Hides the floor bracket of a free-standing bath mixer and slides up its column for access. Measured from the floor and the column's axis:
- Bracket legs reach 72 mm from the axis at the floor. The hub's top is at 16 mm, and shims may lift the bracket by 2 mm.
- A separate guide bush, holding the O-ring that grips the column, is soldered in from below: spigot 44.8 mm across and 1.5 mm high, shoulder 49 mm across, body reaching 8.5 mm below the shoulder.
- Rests on the floor and carries no load beyond knocks from cleaning.
- No more than 170 mm across.
- Bright chrome look, wet floor.
- 5,000 pieces a year.

Stack up the heights first: 16 mm of hub, 2 mm of shims and 8.5 mm of bush put the bush's shoulder at 26.5 mm or more. The inside is set at 27 mm, so the cover stands 28 mm high in 1 mm sheet.

At 150 mm across, the inside wall clears the legs by 2 mm all round.

A shallow round cup in this quantity suits drawing from C260 brass sheet. The blank is about 198 mm across, a ratio of 1.3 to the finished diameter, so one draw does it. The top edge has a 3 mm outside radius, 2 mm inside, twice the sheet's thickness, so that it does not tear.

The 45 mm hole is pierced after drawing, which would otherwise stretch it. It leaves 0.1 mm a side for solder round the bush. Chrome follows soldering.

The model, in FreeCAD:

```python
"""Cover."""

import FreeCAD as App
import Part
from FreeCAD import Vector

COVER_D, COVER_H, COVER_T, COVER_R, COVER_HOLE = 150, 28, 1, 3, 45


def rounded_disc(radius, height, fillet):
    """Cylinder with its top edge rounded."""
    disc = Part.makeCylinder(radius, height)
    top_edges = [e for e in disc.Edges if e.BoundBox.ZMin > height / 2]
    return disc.makeFillet(fillet, top_edges)


outer = rounded_disc(COVER_D / 2, COVER_H, COVER_R)
inner = rounded_disc(COVER_D / 2 - COVER_T, COVER_H - COVER_T, COVER_R - COVER_T)
hole = Part.makeCylinder(COVER_HOLE / 2, COVER_H + 1, Vector(0, 0, 0))

result = outer.cut(inner).cut(hole)
Part.show(result)
```
